An indoor service robot has a scanner slot round its front. This part is the body's left wall together with the nose above that slot.

Positions in mm from the body's centre (y backward) and the floor:
- Left outer face at x 185; front outer face at y −280.
- The wall meets the rear panel's inner face at y 278.8. The nose meets the right wall's inner face at x −183.8.
- Heights run from 107 to 365, where a top plate lies on the edge.
- The slot is open from the front to y −27. Its floor plate's underside is at 211.8 and its roof plate's upper face at 266.2; both are joined to this part.
- Below the slot a separate nose takes over forward of y −258.
- It must stand knocks from furniture and wiping with disinfectant.
- 600 a year.

The nose above the slot has nothing under it at the front, so it should not hang on a weld at both corners. Folding it from the same sheet as the left wall makes one of those corners solid. The piece is 1.2 mm DC01 steel, laser-cut, bent once and powder coated after welding.

The bend's outside radius is 2.4. The nose band is 98.8 high, from 266.2 to 365, and the wall behind the slot keeps the full 258.

The slot's cut edges lie at the floor plate's underside and the roof plate's upper face. Both plates therefore bear against steel while they are welded, and no jig has to set their height.

Both ends stop one sheet short of the body's outside and butt against the inner faces of the neighbouring walls. Those seams can be ground flush.

The part in CadQuery (millimetres):

```python
"""Side shell. The left side and the upper nose. z = 0 is its lower edge, 107 above the floor."""

import cadquery as cq

WIDTH, LENGTH = 370, 560
SHEET = 1.2
PLATE = 2
SKIRT_Z, SLOT_Z, ROOF_Z, TOP_Z = 107, 213, 265, 367
NOSE_R = 20
SLOT_Y = -27  # where the lidar slot ends in the sides


def block(ys, zs):
    """Block over the whole width."""
    return cq.Workplane(origin=(0, ys[0], zs[0])).box(
        WIDTH, ys[1] - ys[0], zs[1] - zs[0], centered=(True, False, False)
    )


NOSE_SEAM = NOSE_R + 2 - LENGTH / 2
WALL_H = TOP_Z - PLATE - SKIRT_Z


def cut_nose_and_slot(shell):
    """Top plate, slot floor and slot roof lie on the walls' cut edges, which locate them for welding."""
    floor, roof = SLOT_Z - SHEET - SKIRT_Z, ROOF_Z + SHEET - SKIRT_Z
    return (
        shell
        .cut(block((-LENGTH / 2, SLOT_Y), (floor, roof)))
        .cut(block((-LENGTH / 2, NOSE_SEAM), (0, floor)))
    )


x, y = WIDTH / 2, LENGTH / 2
r = SHEET  # inside radius of the bend
shell = (
    cq.Workplane("XY")
    .moveTo(SHEET - x, -y)
    .lineTo(x - SHEET - r, -y)
    .tangentArcPoint((x, SHEET + r - y), relative=False)
    .lineTo(x, y - SHEET)
    .lineTo(x - SHEET, y - SHEET)
    .lineTo(x - SHEET, SHEET + r - y)
    .tangentArcPoint((x - SHEET - r, SHEET - y), relative=False)
    .lineTo(SHEET - x, SHEET - y)
    .close()
    .extrude(WALL_H)
)

result = cut_nose_and_slot(shell)
```
